This is the first gear on a toy-size motor. It drives a crown gear at right angles, 3:1. Lengths are measured back from the shaft's free end.

- Shaft: steel, 2 mm, clear of the motor for 7.8 mm. Twelve fine ribs stand about 0.05 mm proud, from 3.5 to 6.2 mm.
- Crown gear: 24 teeth, module 0.5, 20° pressure angle. Its teeth lie from 1.1 to 1.9 mm. Their tips are 1.68 mm from the shaft's axis and their roots 2.85 mm. Its disc ends at 2.1 mm.
- Another gear passes 3.3 mm from the shaft's axis.
- Torque: 0.007 N·m with the motor stalled; speed up to 9,600 rpm.
- It must not slip or split on the shaft, and has to run quietly with a little grease.
- 40,000 a year.

Eight teeth give the 3:1. At this size the trouble is the wall: the root circle is 3.05 mm over a 2 mm shaft, which leaves 0.5 mm. A press fit there would keep the roots stretched and in time split them.

So grip and teeth are kept apart. The 3.3 mm nearest the motor is a plain hub about 5.5 mm across, with a 1.98 mm bore that bites on the shaft's ribs. Under the 3.2 mm of teeth the bore opens to 2.02 mm and carries no press stress.

I mould it in acetal, which runs quietly and needs little grease. The teeth are shifted outward by 0.48 module, which thickens their roots. The tip circle is 5.4 mm, 0.15 mm short of the crown gear's roots and 0.6 mm from the passing gear. At stall each tooth takes about 0.007 / 0.002 = 3.5 N.

The part in FreeCAD (millimetres):

```python
"""Motor pinion. The hub is toward the motor, with its face at z = 0; the pinion is pressed on until it is flush with the shaft's free end, at z = 6.5."""

import FreeCAD as App
import Part
from FreeCAD import Vector
from math import acos, cos, pi, radians, sin, tan


class Gear:
    def __init__(self, module, teeth, shift, tip_d, root_d):
        self.module = module
        self.teeth = teeth
        self.shift = shift
        self.tip_d = tip_d
        self.root_d = root_d


lead_in = 0.3
skin = 0.05  # how far a short round wall leans
pressure_angle = 20
root_round = 0.8  # height of the arc in a root, over half the width of the gap
motor_pinion = Gear(0.5, 8, 0.48, 5.4, 3.05)
pinion_l = 6.5
pinion_hub_l, pinion_grip = 3.3, 0.02  # only the thick hub grips the knurled shaft; under the teeth the bore is free
motor_shaft_d = 2


def half_tooth(gear, r):
    """Half the angle that an involute tooth takes up at radius r, in radians."""
    alpha = radians(pressure_angle)
    at_r = acos(min(gear.module * gear.teeth / 2 * cos(alpha) / r, 1))
    return (pi / 2 + 2 * gear.shift * tan(alpha)) / gear.teeth + (tan(alpha) - alpha) - (tan(at_r) - at_r)


def spur(gear):
    """An involute gear's outline with fully rounded roots, and a tooth on +x."""
    root_r, tip_r, step = gear.root_d / 2, gear.tip_d / 2, 2 * pi / gear.teeth
    foot_r = root_r + root_round * root_r * (step / 2 - half_tooth(gear, root_r))
    start_r = max(foot_r, gear.module * gear.teeth / 2 * cos(radians(pressure_angle)))
    radii = [start_r + (tip_r - start_r) * (k / 4) ** 1.5 for k in range(5)]

    def point(r, tooth, side):
        angle = tooth * step + side * half_tooth(gear, r)
        return Vector(r * cos(angle), r * sin(angle), 0)

    edges = []
    for k in range(gear.teeth):
        sides = []
        for side in (-1, 1):
            side_edges = []
            if start_r > foot_r:
                side_edges.append(Part.LineSegment(point(foot_r, k, side), point(start_r, k, side)).toShape())
            flank = Part.BSplineCurve()
            flank.interpolate([point(r, k, side) for r in radii])
            side_edges.append(flank.toShape())
            sides.append(side_edges)
        tip = Part.Arc(point(tip_r, k, -1), point(tip_r, k, 0), point(tip_r, k, 1)).toShape()
        root = Part.Arc(point(foot_r, k, 1), point(root_r, k + 0.5, 0), point(foot_r, k + 1, -1)).toShape()
        edges += sides[0] + [tip] + sides[1][::-1] + [root]
    return Part.Face(Part.Wire(edges))


def turned(*corners):
    """A solid turned about the z axis, from the corners (r, z) of half its section."""
    points = [Vector(r, 0, z) for r, z in corners]
    section = Part.Face(Part.makePolygon(points + points[:1]))
    return section.revolve(Vector(0, 0, 0), Vector(0, 0, 1), 360)


tight_r, free_r = (motor_shaft_d - pinion_grip) / 2, (motor_shaft_d + pinion_grip) / 2
hub = turned((0, 0), (motor_pinion.tip_d / 2 + 2 * skin, 0), (motor_pinion.tip_d / 2 + skin, pinion_hub_l), (0, pinion_hub_l))
toothed = spur(motor_pinion).extrude(Vector(0, 0, pinion_l))
bore = turned((0, 0), (tight_r + lead_in, 0), (tight_r, lead_in), (tight_r, pinion_hub_l - lead_in), (free_r, pinion_hub_l), (free_r, pinion_l), (0, pinion_l))
pinion = hub.fuse(toothed).removeSplitter().cut(bore).removeSplitter()

result = pinion
Part.show(result)
```
